A plastic cap closes the rear of a robot joint in a laboratory with powder and splashing water. Something has to seal the joint line to IP54.
- The housing is a tube, 113 mm inside and 121 mm outside, with a bead that brings its rim to 122 mm.
- The rim is cut by a plane tilted 15° from square.
- The cap's edge is parallel to it and stands 1 mm off. It covers roughly 117 to 123 mm across.
- Three M3 screws pull the cap down, so the closing force must stay low.
- The cap comes off for service, and the seal should then stay on the housing.
- 180 a year.

A tube cut at 15° has an elliptical rim, so a round ring would hang over at the sides or fall short at the ends. This one measures 126.3 by 122 mm outside and 117 by 113 mm inside: the housing's two diameters, each stretched by 1 / cos 15° along the slope. It covers the whole rim, about 4.5 mm wide, and most of the cap's edge lands on it all the way round.

Soft closed-cell foam 1.5 mm thick is squeezed to the 1 mm gap, by a third. That takes up unevenness in a cast rim and a moulded edge without bending the cap between its three screws. Open-cell foam would soak up splashes and let them through at so light a squeeze. A solid rubber ring would need far more force.

It is cut flat from self-adhesive sheet. The sticky side goes on the housing, so the seal keeps its place when the cap is lifted.

CAD program (FreeCAD, mm):

```python
"""Large cap gasket."""

import math
import FreeCAD as App
import Part
from FreeCAD import Vector

RIM_SLANT = 15
GASKET_T = 1.5

r = 60.5  # barrel
wall = 4
room_r = r - wall


def elliptic_disc(radius):
    ellipse = Part.Ellipse(Vector(0, 0, 0), radius / math.cos(math.radians(RIM_SLANT)), radius)
    return Part.Face(Part.Wire(ellipse.toShape())).extrude(Vector(0, 0, GASKET_T))


result = elliptic_disc(r + 0.5).cut(elliptic_disc(room_r))
Part.show(result)
```
